The top of a mobile robot's chassis needs a plate that carries a lifting column and a cabinet, 50 a year. From the base's middle, the two chassis rails have flanges from 103 to 138 mm out, with M8 nuts under them at 116 mm, 70 and 215 mm ahead and behind. The column's foot is held by eight M8 bolts, 30 and 90 mm to each side, 93 and 247 mm behind the middle, and brings a tilting moment of 250 N m. The cabinet's flat floor lies directly on top, with M6 screws at 220 x 235 mm in each quarter and M5 screws at the middle and 180 mm to each side. Plastic shells lie underneath, with M5 nuts at 212 x 110 mm; their tops begin to curve down 242 mm to the side and 263 mm ahead and behind. Cables need a way of 160 x 70 mm, centred 215 mm ahead.

The column's moment has to reach the rails through threads in this plate, and nothing may stand above it. On the sideways axis the outermost column bolt pulls with 250 N m x 90 / 36,000 mm² = 625 N. Steel 8 mm thick gives M8 a thread as long as its diameter, so no nuts are needed where nobody can reach them.

The plate is laser-cut from S235, 480 x 530 mm with 20 mm corners, and ends about where the shells' tops begin to curve down. Screws into the rails and the shells are countersunk, so that no head stands above the plate. The threads for column, cabinet and equipment are cut through in a jig.

The cable way has 15 mm corners, and a second opening of 160 x 130 mm lies behind it. Powder coating finishes the plate, with the threads plugged to keep them clear. At about 14 kg it is heavy, but the weight sits low.

The part in FreeCAD (millimetres):

```python
"""Deck. The origin lies on the ground under the base's middle; -y is ahead, and the plate's top is at z = 240."""

import FreeCAD as App
import Part
from FreeCAD import Vector

CLEAR = {3: 3.4, 4: 4.5, 5: 5.5, 6: 6.6, 8: 9, 10: 11}
SUNK_HEAD, SUNK = 2.24, 0.25  # ISO 10642 head over thread; how far it lies under the face
BASE_H = 240
DECK_W, DECK_L, DECK_T = 480, 530, 8
DECK_Z = BASE_H - DECK_T
WEB_X = 138
DECK_SCREWS = [(sx * (WEB_X - 22), y) for sx in (-1, 1) for y in (-215, -70, 70, 215)]
SHELL_SCREW = (212, 110)
FLOOR_SCREWS = [(sx * 220, sy * 235) for sx in (-1, 1) for sy in (-1, 1)]
DUCT_AT, DUCT = (0, -215), (160, 70)  # the cable way through deck and floor
PANEL_Y = -22
PANEL_FLANGE = 36
PANEL_SCREWS_X = (-180, 0, 180)
COLUMN_Y = 170
COLUMN_BOLTS = [(x, sy * 77) for sy in (-1, 1) for x in (-90, -30, 30, 90)]


def rounded_plate(at, width, length, radius):
    """A plate as thick as the deck, centred at (x, y), with rounded upright edges."""
    x, y = at
    box = Part.makeBox(width, length, DECK_T, Vector(x - width / 2, y - length / 2, DECK_Z))
    upright = [e for e in box.Edges if e.BoundBox.ZLength > DECK_T / 2]
    return box.makeFillet(radius, upright)


def drilled(places, d, deep):
    return [Part.makeCylinder(d / 2, deep + 0.2, p - Vector(0, 0, deep)) for p in places]


def countersunk(places, m, deep):
    r = CLEAR[m] / 2
    top = SUNK_HEAD * m / 2 + SUNK + 0.2
    neck = top - 0.2 - r
    shank = Part.makeCylinder(r, deep - neck, Vector(0, 0, -deep))
    head = Part.makeCone(r, top, top - r, Vector(0, 0, -neck))
    tool = shank.fuse(head)
    return [tool.translated(p) for p in places]


def quarters(points):
    return [(sx * x, sy * y) for x, y in points for sx in (-1, 1) for sy in (-1, 1)]


def panel_screws(z):
    return [Vector(x, PANEL_Y + PANEL_FLANGE - 14, z) for x in PANEL_SCREWS_X]


deck = rounded_plate((0, 0), DECK_W, DECK_L, 20)
deck = deck.cut(rounded_plate(DUCT_AT, *DUCT, 15))
deck = deck.cut(rounded_plate((0, -85), 160, 130, 15))

holes = countersunk([Vector(*at, BASE_H) for at in DECK_SCREWS], 8, DECK_T)
holes += countersunk([Vector(*at, BASE_H) for at in quarters([SHELL_SCREW])], 5, DECK_T)
holes += drilled([Vector(x, y + COLUMN_Y, BASE_H) for x, y in COLUMN_BOLTS], 8, DECK_T)
holes += drilled([Vector(*at, BASE_H) for at in FLOOR_SCREWS], 6, DECK_T)
holes += drilled(panel_screws(BASE_H), 5, DECK_T)

result = deck.cut(holes)
Part.show(result)
```
